This is the last filter layer along the long walls of a lake raft's two filter chambers, and must hold back algae colonies of 0.1 mm and larger. The mesh-lined room is 1,388 mm long. From its floor, a 25 mm floor mat comes first, and the flange of a lift-out basket lies at 737 mm. The basket's side is 74 mm from the mesh, and a coarser mat 25 mm thick also stands in that space. The mats for the end walls fit between the two long ones. Each chamber passes 80 L/min through 1.4 m² of slotted wall and floor. Crews change the mats by hand; 40 are fitted a year.

Colonies start at 0.1 mm, so I take open-cell polyethylene foam with 0.05 mm pores. Through 1.4 m², 80 L/min moves at only about 1 mm/s, which suits so fine a foam, though its clogging has to be tested.

The mat is a plain rectangle, 1,388 × 710 × 25 mm, cut from sheet. It runs the room's full length so that the end mats can butt against its face and leave no open corner. Standing on the floor mat, it ends at 735 mm, 2 mm under the basket's flange, so the basket doesn't rest on foam. With the coarse mat in front, 24 mm stays free beside the basket, enough to lift the basket out without dragging the linings along. There are no holes or fixings: the mat stands in place and pulls out by hand.

CAD program (FreeCAD, mm):

```python
"""Fine side mat, drawn lying flat: X runs along the wall and Y along the mat's height, both from its middle; Z runs from the face on the mesh into the room.

Heights such as LINING_TOP count from 13 mm below the room's floor.
"""

import FreeCAD as App
import Part
from FreeCAD import Vector

SHEET, SHEET_R = 2, 3
CHAMBER_L = 1396
CHAMBER_W = 920
CHAMBER_LOW = 10
CHAMBER_H = 740
CHAMBER_TOP = CHAMBER_LOW + CHAMBER_H
MESH_T, LINING_T, LINING_TOP = 1, 25, CHAMBER_TOP - 2


def lined_room(layer):
    """Length, width and floor height of the room that a lining fills: 0 is the outer one."""
    inset = MESH_T + SHEET_R + layer * LINING_T
    return CHAMBER_L - 2 * inset, CHAMBER_W - 2 * (SHEET + inset), CHAMBER_LOW + SHEET + MESH_T + layer * LINING_T


layer = 0

long, _, floor = lined_room(layer)
high = LINING_TOP - floor - LINING_T

result = Part.makeBox(long, high, LINING_T, Vector(-long / 2, -high / 2, 0))
Part.show(result)
```
